An open gap runs round a small electromagnetic brake, and warehouse dust must be kept off its linings. Distances are from a shoulder on the magnet body.

- The body is 85 mm across up to the shoulder, then has a neck of 83 mm from 0 to 2.5 mm.
- On the 85 mm part, 11.5 mm behind the shoulder, a rubber grommet 7 mm across stands 2 mm proud. Two leads of 1.6 mm come out of it and end in a small plug.
- A flat end plate, 91 mm across, faces the shoulder at 13.1 mm.
- Between neck and end plate a plate 80 mm across moves by 0.2 mm and must not be touched.
- The cover has to go on and come off over the body by hand, without loosening the brake, so that the gap can be measured.
- Traces of gear grease may reach it.
- 2,000 a year.

A plain elastic ring does this without any fastener. I mould it in nitrile rubber, which stands grease, in a simple two-part mould parted at one edge.

The free bore is 82.1 mm for a neck of 83, so the ring grips with 1% of stretch. Passing over the 85 mm body takes only 3.5%, which a hand can manage. The plug is pulled first and goes through the ring with its leads. Where the ring rides over the grommet, with both leads folded on top of each other, the bump is 5.2 mm high and the stretch rises to about 5%, still within reach of a hand. The bore still clears the moving plate by 1 mm all round.

Along the axis I make it 14.5 mm wide for a space of 13.1 mm. That 1.4 mm of squeeze presses one side on the shoulder and the other on the end plate, and both joints are closed. The outside is 91 mm, flush with the end plate. With some 4.4 mm of radial thickness the ring holds its shape under the squeeze instead of buckling. The outer edges are rounded by 1 mm.

CAD program (CadQuery, mm):

```python
"""Dust band."""

import cadquery as cq

BAND_D = 91
BAND_BORE = 83
BAND_LAP = 2.5
BAND_SQUEEZE = (0.9, 1.4)  # on the bore and on the width
LINING = (42, 62, 1.5)
DISC_T = 2.8
BRAKE_PLATE_T = 4.5
BRAKE_GAP = 0.2
LINING_BOND = 0.05
BRAKE_STACK = 2 * (LINING[2] + LINING_BOND) + DISC_T + BRAKE_PLATE_T + BRAKE_GAP
BAND_W = BRAKE_STACK + BAND_LAP + BAND_SQUEEZE[1]


band = (
    cq.Workplane("XY")
    .circle(BAND_D / 2)
    .extrude(BAND_W)
    .edges("%CIRCLE")
    .fillet(1)
    .faces(">Z")
    .workplane(origin=(0, 0, BAND_W))
    .hole(BAND_BORE - BAND_SQUEEZE[0])
)

result = band
```
